A pinion runs along a rack at up to 1 m/s under a gantry foot, and no finger may reach it from outside (ISO 13857). Design the guard, 200 a year. The foot is 528 mm long; take its underside and outer edge as datum. The pinion's teeth lie 7 to 29 mm below and come within 22 mm of the edge. Its axis is 181 mm from the foot's middle, where the foot has a 92 mm hole. M5 threads are offered 22 mm in from the edge, 90 mm each side of the middle. A fixed cover passes 57.5 mm below the foot. At both ends of the foot, bellows close the space from 20 mm in.

A wall hung from the foot travels with the pinion, so it can be short and stay close. I fold it from 3 mm DC01, as long as the foot, with its face 2 mm inside the edge.

The wall starts 6 mm below the foot, where the bend of its flange begins, and ends 52.5 mm below. That leaves slits of 6 mm above and 5 mm below. ISO 13857 asks for 10 mm of distance behind slits up to 6 mm; the teeth are 20 mm behind the face.

The top flange is only 220 mm long. It takes both M5 screws and stops 25 mm short of the pinion's hole. At each end the wall turns in by 32 mm, behind the edge of the bellows, so no hand gets round it. The part is symmetrical and fits both sides of the machine.

The model, in FreeCAD:

```python
"""Nip guard. z = 0 is the foot's underside, x = 0 its middle; y = 0 is the wall's face, 2 inside the foot's outer edge, and +y leads inward."""

import math
import FreeCAD as App
import Part
from FreeCAD import Vector

Y, Z = Vector(0, 1, 0), Vector(0, 0, 1)
CLEAR = {4: 4.5, 5: 5.5, 6: 6.6, 8: 9, 10: 11, 12: 13.5}
THICK = 3
GIRDER_TOP = 450
GUIDE_Y_HEIGHT = 40
RAIL_SEAT = (40, 19.5)
RAIL_Z = GIRDER_TOP + RAIL_SEAT[1]
FOOT_X = (-403, 125)
FOOT_Z = RAIL_Z + GUIDE_Y_HEIGHT
NIP_FOOT = 457
NIP_FLANGE = (220, 32)
NIP_SCREWS = (180, 20)


def fold(a, b, t, length):
    """A bend of one thickness' radius and a flange toward +y, on the sheet's edge from a to b."""
    out = Y.cross((b - a).normalize())
    diagonal = math.sqrt(0.5)

    def at(u, v):
        return a + out * u + Y * v

    outer = Part.Arc(at(0, 0), at(2 * t * diagonal, 2 * t * (1 - diagonal)), at(2 * t, 2 * t))
    inner = Part.Arc(at(t, 2 * t), at(t * diagonal, t * (2 - diagonal)), at(0, t))
    leaf = Part.makePolygon([at(2 * t, 2 * t), at(2 * t, 2 * t + length), at(t, 2 * t + length), at(t, 2 * t)])
    section = Part.Wire([outer.toShape(), *leaf.Edges, inner.toShape(), Part.makeLine(at(0, t), at(0, 0))])
    return Part.Face(section).extrude(b - a)


# Hangs under a gantry foot before the pinion; the slits over and under it are 6 and 5 wide (ISO 13857)
back = 2 * THICK  # from the sharp outer corner to the start of a bend
length, depth = NIP_FLANGE
side = (FOOT_X[1] - FOOT_X[0]) / 2 - back
bottom, top = NIP_FOOT - FOOT_Z, -back

wall = Part.makeBox(2 * side, THICK, top - bottom, Vector(-side, 0, bottom))
flanges = [
    fold(Vector(side, 0, bottom), Vector(side, 0, top), THICK, depth - back),
    fold(Vector(-side, 0, top), Vector(-side, 0, bottom), THICK, depth - back),
    fold(Vector(length / 2, 0, top), Vector(-length / 2, 0, top), THICK, depth - back),
]
part = wall.multiFuse(flanges).removeSplitter()

for x in (-NIP_SCREWS[0] / 2, NIP_SCREWS[0] / 2):
    part = part.cut(Part.makeCylinder(CLEAR[5] / 2, THICK + 2, Vector(x, NIP_SCREWS[1], 1), -Z))

result = part
Part.show(result)
```
